On a gearbox's slow shaft, a pressed-on wheel and a taper bearing must be held a fixed distance apart.
- The shaft is 55.03 mm across along the gap.
- Wheel hub: 86 mm outside, bore 57.15 mm with a 0.5 mm chamfer, its face 28 mm from the wheel's centre. A keyway 12.7 mm wide runs out through this face, its top 34.3 mm from the axis.
- Bearing cone: bore 55 mm with a 1.5 mm corner, its face 54.2 mm from the wheel's centre. The abutment must be at least 64 mm across, and it must stay inside the cone's 77 mm rib so as not to touch the cage.
- It carries up to 6 kN along the shaft, and turns with it at 58 rpm in oil.
- It slides on by hand after the wheel.
- One per gearbox, 1,500 a year.

All the load is a push from face to face, so a plain ring does it, turned from mild steel tube. The gap sets the length at 26.2 mm. The faces must be parallel, or they would tilt the cone.

The outside is 68 mm: above the 64 mm the cone needs, and 4.5 mm inside its rib all round, clear of the cage. On the hub the ring bears from the bore's chamfer at 58.2 mm out to its own chamfer at 67.2 mm, except where the keyway cuts across: about 830 mm². Then 6 kN gives 7 MPa, which needs no hardening.

The bore is 55.2 mm, which leaves 0.17 mm on the shaft, so the ring slides on by hand. Chamfers of 0.4 mm on all edges keep burrs out of the joints.

CAD program (FreeCAD, mm):

```python
"""Output spacer, along Z; z = 0 is its face on the wheel hub, 28 mm from the wheel's centre."""

import FreeCAD as App
import Part
from FreeCAD import Vector

THICK_LEAF, THIN_LEAF = 0.2, 0.05
PACK = (THICK_LEAF, THIN_LEAF, THIN_LEAF, THICK_LEAF)
GASKET_T = sum(PACK)  # leaves between the housing and the cover that holds the bearing
SIDE_X = 56.5
OUT_BEARING = dict(bore=55, od=100, width=22.75, cone=21, cup=18, roller=10.6, rollers=20, angle=14.931, lean=13.149, apex=-154.252, reach=170.338)
RING_EDGE = 0.4
END_PLAY = 0.05  # of both shafts, cold
OUT_CUP_Z = 20
COVER_X = SIDE_X + GASKET_T
WHEEL_HUB_L = 56
OUT_CUP_X = COVER_X + OUT_CUP_Z
OUT_SPACER_D = 68
OUT_SPACER_BORE = 55.2
OUT_SPACER_L = OUT_CUP_X - END_PLAY / 2 - OUT_BEARING["width"] - WHEEL_HUB_L / 2
outer = OUT_SPACER_D
bore = OUT_SPACER_BORE
length = OUT_SPACER_L

spacer = Part.makeCylinder(outer / 2, length)
spacer = spacer.cut(Part.makeCylinder(bore / 2, length + 2, Vector(0, 0, -1)))
rims = [e for e in spacer.Edges if isinstance(e.Curve, Part.Circle)]
spacer = spacer.makeChamfer(RING_EDGE, rims)

result = spacer
Part.show(result)
```
